Design the round cap that closes the service opening over the arm's shoulder drive.

Datum is the flat seat on the cast shoulder cover, with the shoulder's axis as centre. The seat lies in a shallow round recess, 105 mm across at its floor and slightly wider above. The opening in it is 62 mm across. Four posts, 10 mm thick at the root, rise from the seat to milled tops at 28 mm. They stand on a 74 mm circle, at 45° to the arm's upright, and have M3 threads 7 mm deep.

Nothing turning comes above the seat. The cap is the first thing guests see from the side, so it should look like one clean drum. It comes off when the belt is serviced, and gets wiped down daily. We build 60 arms a year.

A hollow drum with an even wall suits printing, and 60 a year don't pay for a mould. It is ABS V0, filled and painted.

The posts set the layout. The cap rests on their tops at 28 mm and its rim stops 1 mm above the seat, so it can't rock on a painted edge. The drum is 104 mm across at the rim, which clears the recess, and tapers by 3 mm in radius to the top at 38 mm. The upper edge has a 9 mm radius.

The side wall is about 2.5 mm and the top 3.5 mm, with a dish 1.2 mm deep in its middle. Under each screw a 9 mm boss reaches down to the post. That puts 6 mm of plastic under the head, and an M3 x 10 still has 4 mm in the thread. The heads end 1 mm below the top.

The part in OpenSCAD (millimetres):

```openscad
// Shoulder cap. Its z runs outward along the shoulder's axis, and the seat on the cover lies at z = 70.

$fn = 180;
eps = 0.01;

WALL = 2.5;
CLEAR_3 = 3.4;
CAP_D = 104;
CAP_RIM = 71;
CAP_TOP = 108;
CAP_SCREWS = [for (k = [0 : 3]) 74 / 2 * [cos(45 + 90 * k), sin(45 + 90 * k)]];
CAP_POST = 98;
CAP_SCREW_SEAT = 104;

r = CAP_D / 2;

function xy(c) = [c[0], c[1]];
function unit(v) = v / norm(v);

// The arc of radius r that rounds the corner p between a and b, counterclockwise.
function arc(a, p, b, r, steps = 24) =
    let (
        u = unit(a - p),
        v = unit(b - p),
        half = acos(u * v) / 2,
        centre = p + unit(u + v) * r / sin(half),
        from = p + u * r / tan(half) - centre,
        start = atan2(from[1], from[0]),
        sweep = 180 - 2 * half
    )
    [for (i = [0 : steps])
        let (t = start + sweep * i / steps)
        centre + r * [cos(t), sin(t)]];

// The points of a polygon of corners [x, y] or [x, y, radius], counterclockwise.
function outline(corners) =
    let (n = len(corners))
    [for (i = [0 : n - 1])
        let (c = corners[i])
        each len(c) == 3
            ? arc(xy(corners[(i + n - 1) % n]), xy(c), xy(corners[(i + 1) % n]), c[2])
            : [c]];

// A body of revolution from corners [r, height] or [r, height, radius].
module spun(profile) {
    rotate_extrude()
        polygon(outline(profile));
}

module rods(d, start, end, points) {
    for (at = points)
        translate([at[0], at[1], start])
            cylinder(d = d, h = end - start);
}

difference() {
    union() {
        difference() {
            spun([
                [0, CAP_RIM],
                [r, CAP_RIM],
                [r - 3, CAP_TOP, 9],
                [29, CAP_TOP],
                [27.5, CAP_TOP - 1.2],
                [0, CAP_TOP - 1.2]
            ]);
            spun([
                [0, CAP_RIM - eps],
                [r - WALL, CAP_RIM - eps],
                [r - WALL, CAP_RIM],
                [r - 2.7 - WALL, CAP_TOP - 3.5, 6],
                [0, CAP_TOP - 3.5]
            ]);
        }
        rods(9, CAP_POST, CAP_TOP - 2, CAP_SCREWS);
    }
    rods(CLEAR_3, CAP_POST - eps, CAP_TOP, CAP_SCREWS);
    rods(6.4, CAP_SCREW_SEAT, CAP_TOP + 1, CAP_SCREWS);
}
```
